A row of indoor switchgear cabinets has cable openings in both its end walls, one near the floor and one near the roof. Until another cabinet is joined on, each must be closed so that no 12 mm test finger gets in. The installer then takes the closure off.

- Opening: 147 mm deep by 106 mm high, from 40 to 187 mm behind the cabinet's front.
- The wall has threads for No. 10 screws at 30 and 205 mm behind the front, 63 mm above and below the opening's middle.
- The cabinet's base lies 77 mm below the middle of the lower opening; the roof is as far above that of the upper one.
- The closure and its screws may stand at most 5 mm off the wall.
- One piece for all four openings. Load: a push by hand.
- 2,000 a year.

A flat plate is enough here. I laser-cut it from 2 mm DC01, tumble it, because installers handle its edges, and paint it. The sheet leaves 3 mm of the permitted 5 for low screw heads.

The outline follows the screws, with 9 mm from each hole's centre to the edge: 193 × 144 mm, with 3 mm corner radii. It laps the opening by 19 mm in front, above and below, and by 27 mm behind, so no finger finds a gap. From the opening's middle it reaches 72 mm down, and the base is 77 mm away.

The four 5.5 mm holes let No. 10 screws pass freely. They are symmetrical about the plate's mid-height, and neither face differs from the other, so one piece fits top and bottom at both ends.

The part in CadQuery (millimetres):

```python
"""Wireway closing plate."""

import cadquery as cq

SHEET = 2
EDGE = 9  # from a screw to the edge of its sheet
CLEAR_10 = 5.5
CLOSING_Y = (30, 205, 369)  # screw columns, from the cabinet's front; this plate uses only the first two
CLOSING_RISE = 63
CLOSING_R = 3
WIREWAY_CLOSING_HOLES = [(y, dz) for y in CLOSING_Y[:2] for dz in (-CLOSING_RISE, CLOSING_RISE)]

holes = WIREWAY_CLOSING_HOLES

ys, zs = zip(*holes)
size = (max(ys) - min(ys) + 2 * EDGE, max(zs) - min(zs) + 2 * EDGE)

plate = (
    cq.Workplane("YZ")
    .center((min(ys) + max(ys)) / 2, 0)
    .rect(*size)
    .extrude(SHEET)
    .edges("|X")
    .fillet(CLOSING_R)
)
screws = cq.Workplane("YZ").pushPoints(holes).circle(CLEAR_10 / 2).extrude(SHEET)

result = plate.cut(screws)
```
